A drone's 9.5 kg battery is lowered by hand into a cage that hangs between two beams, and this part is the top of that cage: it guides the battery in and hands the weight to the beams. From its centre, the beams run fore and aft at y ±141.7 and are closed tubes, 25.4 mm wide, with flat tops at one level; four posts, 7.94 mm square and tapped M4, hang below at x ±49, y ±93.5; the battery is 111 mm in x by 175 mm in y, with its upright corners rounded to 8 mm; and a deck plate at the same level begins 65.5 mm behind. Battery and cage pull down with 300 N in a 3 g landing, spray reaches everything, and 300 are needed a year.

Everything this part touches lies in one plane, so a flat laser-cut plate does the job without a bend. It is 2.28 mm 5052-H32, powder-coated.

The window is 113 x 177 mm, 1 mm clear of the battery on each side, with 8 mm corners. Two wings, 84 mm wide, lie on the beams and take four 4.8 mm blind rivets, as the beams are closed tubes with no access for nuts. Clearance holes of 4.5 mm take the posts' screws.

Each side carries 150 N at its posts. A 56 x 16 mm slot between posts and beam leaves 48 mm of plate at its outer edge, 25.5 mm out from the posts. There 3.8 N m gives about 92 MPa, against a yield near 190 MPa. The body is 129 mm long, which leaves 1 mm to the deck plate.

The model, in FreeCAD:

```python
"""Cage frame. The posts hang from its corners, and its window leads the battery in."""

import FreeCAD as App
import Part
from FreeCAD import Vector

Z = Vector(0, 0, 1)
BOTH = (1, -1)
CLEAR = {3: 3.4, 4: 4.5, 5: 5.5, 6: 6.6, 2.9: 3.2, 4.2: 4.5}  # clearance holes
SHEET_T = 2.28
RAIL_Y = 141.7
RIVET_HOLE = 4.9
BATTERY_L = 111
BATTERY_W = 175
POST_X = 49
POST_Y = 93.5
CAGE_W = 197
CAGE_R = 4
CAGE_PLAY = 1
CAGE_WINDOW_R = 8
CAGE_FRAME_L, CAGE_TOP_L, CAGE_TOP_Y, CAGE_WING_Y, CAGE_RIVET_X, CAGE_SLOT, CAGE_SLOT_Y = 129, 84, 151, 126, 26, (56, 16), 112  # the top frame's wings lie on the rails


def corners(a, b):
    return [(i * a, j * b) for i in BOTH for j in BOTH]


def both_sides(half):
    """A whole outline from its half at positive y."""
    return [*half, *((x, -y) for x, y in reversed(half))]


def plate(points, radius):
    """A sheet with the given outline, its corners rounded."""
    wire = Part.makePolygon([Vector(x, y, 0) for x, y in [*points, points[0]]])
    solid = Part.Face(wire).extrude(Z * SHEET_T)
    upright = [e for e in solid.Edges if abs(e.CenterOfMass.z - SHEET_T / 2) < 0.01]
    return solid.makeFillet(radius, upright)


def slot(length, width, y):
    """A round-ended slot along x, centred at the given y."""
    r = width / 2
    x = length / 2 - r
    a, b = Vector(x, y + r, 0), Vector(-x, y + r, 0)
    c, d = Vector(-x, y - r, 0), Vector(x, y - r, 0)
    wire = Part.Wire([
        Part.LineSegment(a, b).toShape(),
        Part.Arc(b, Vector(-x - r, y, 0), c).toShape(),
        Part.LineSegment(c, d).toShape(),
        Part.Arc(d, Vector(x + r, y, 0), a).toShape(),
    ])
    return Part.Face(wire).extrude(Z * SHEET_T)


POSTS = corners(POST_X, POST_Y)

quarter = [(CAGE_FRAME_L / 2, CAGE_W / 2), (CAGE_TOP_L / 2, CAGE_WING_Y), (CAGE_TOP_L / 2, CAGE_TOP_Y)]
frame = plate(both_sides([*quarter, *((-x, y) for x, y in reversed(quarter))]), CAGE_R)

window_x = BATTERY_L / 2 + CAGE_PLAY
window_y = BATTERY_W / 2 + CAGE_PLAY
cuts = [plate(both_sides([(window_x, window_y), (-window_x, window_y)]), CAGE_WINDOW_R)]
for y in (CAGE_SLOT_Y, -CAGE_SLOT_Y):
    cuts.append(slot(*CAGE_SLOT, y))
for points, d in (POSTS, CLEAR[4]), (corners(CAGE_RIVET_X, RAIL_Y), RIVET_HOLE):
    for x, y in points:
        cuts.append(Part.makeCylinder(d / 2, SHEET_T, Vector(x, y, 0)))

result = frame.cut(cuts)
Part.show(result)
```
